The link between a camera motor's fixed circuit board and its controller. Positions are from the motor's axis, seen from above, with the cable leaving along +y.

- It carries three motor phases of up to 0.8 A, a 3.3 V supply, ground and three sensor signals.
- Board end: eight solder pads under the board at 0.8 mm pitch, 0.5 x 1.6 mm each, centred on x = 0, y = 13.1. The board's edge is at y = 14.75. The opening round the pads is 13 mm wide and starts at y = 8.6.
- Controller end: a socket with its mouth at about x = 7, y = 70, facing the motor. It takes 18 ways at 0.5 mm pitch, 9.5 mm wide and 0.3 mm thick, of which a separate backing strip supplies 0.2 mm.
- Neither end moves in use, but the cable is bent by hand in fitting.
- 100,000 a year.

Flat film folds easily but won't bend edgewise, so the 7 mm sideways step has to be cut into the outline. I use copper-clad polyimide, 0.1 mm thick, which with the 0.2 mm strip gives the socket's 0.3 mm. It is etched, covered and die cut.

The root starts at y = 11.7, so it runs under the full length of the pads. The run is 7.8 mm wide, with two stretches of 6.8 mm. It leaves straight, leans over by 15° and then 6°, runs straight again, and makes the rest of the step in a short 45° leg. That brings the tip to x = 7.4, y = 79.1, about 9 mm past the socket's mouth; this covers insertion and some slack.

The last leg is 9.5 mm wide to fill the socket. Every bend is rounded, from 3 to 60 mm, because a sharp inside corner is where film starts to tear. The end corners have a 0.5 mm radius.

The part in OpenSCAD (millimetres):

```openscad
// Flat cable.

$fn = 360;

CABLE_W = 7.8;
NECK_W = 6.8;
CABLE_T = 0.1;
TAB_W = 9.5;
TAB_R = 0.5;
CABLE_FROM = 11.7;
// length, angle, width
CABLE_LEGS = [[16.8, 0, CABLE_W], [9, 15, NECK_W], [15, 6, CABLE_W], [14, 0, CABLE_W], [5, 45, NECK_W], [9.5, 0, TAB_W]];
CABLE_RADII = [5, 30, 60, 3, 3];  // from leg to leg

function unit(v) = v / norm(v);
function reverse(list) = [for (i = [len(list) - 1 : -1 : 0]) list[i]];

// End of leg i on the middle of the cable.
function leg_end(i) =
    i < 0 ? [0, CABLE_FROM]
    : leg_end(i - 1) + CABLE_LEGS[i][0] * [sin(CABLE_LEGS[i][1]), cos(CABLE_LEGS[i][1])];

// Corners of a line along the cable: share 0 is its middle, 1 its right edge, -1 its left.
function cable_line(share) = [
    [share * CABLE_W / 2, CABLE_FROM],
    for (i = [0 : len(CABLE_LEGS) - 1])
        let (
            leg = CABLE_LEGS[i],
            next = CABLE_LEGS[min(i + 1, len(CABLE_LEGS) - 1)],
            angle = leg[1],
            width = leg[2],
            turn = angle - next[1],
            mitre = turn == 0 ? 0 : (next[2] - width * cos(turn)) / sin(turn),
            s = sin(angle),
            c = cos(angle)
        )
        leg_end(i) + [width * c + mitre * s, mitre * c - width * s] * share / 2
];

// Arc of radius r that rounds a corner between its two neighbours.
function corner_arc(before, corner, after, r) =
    let (
        u = unit(before - corner),
        v = unit(after - corner),
        half = acos(u * v) / 2,
        centre = corner + unit(u + v) * r / sin(half),
        from = corner + u * r / tan(half) - centre,
        start = atan2(from[1], from[0]),
        sweep = -sign(cross(u, v)) * (180 - 2 * half),
        steps = ceil(abs(sweep) * $fn / 360)
    )
    [for (k = [0 : steps]) let (a = start + sweep * k / steps) centre + r * [cos(a), sin(a)]];

module rounded_polygon(corners, radii) {
    n = len(corners);
    polygon([
        for (i = [0 : n - 1])
            each corner_arc(corners[(i + n - 1) % n], corners[i], corners[(i + 1) % n], radii[i])
    ]);
}

right = cable_line(1);
left = cable_line(-1);
radii = concat([TAB_R], CABLE_RADII, [TAB_R]);

linear_extrude(CABLE_T)
    rounded_polygon(concat(right, reverse(left)), concat(radii, reverse(radii)));
```
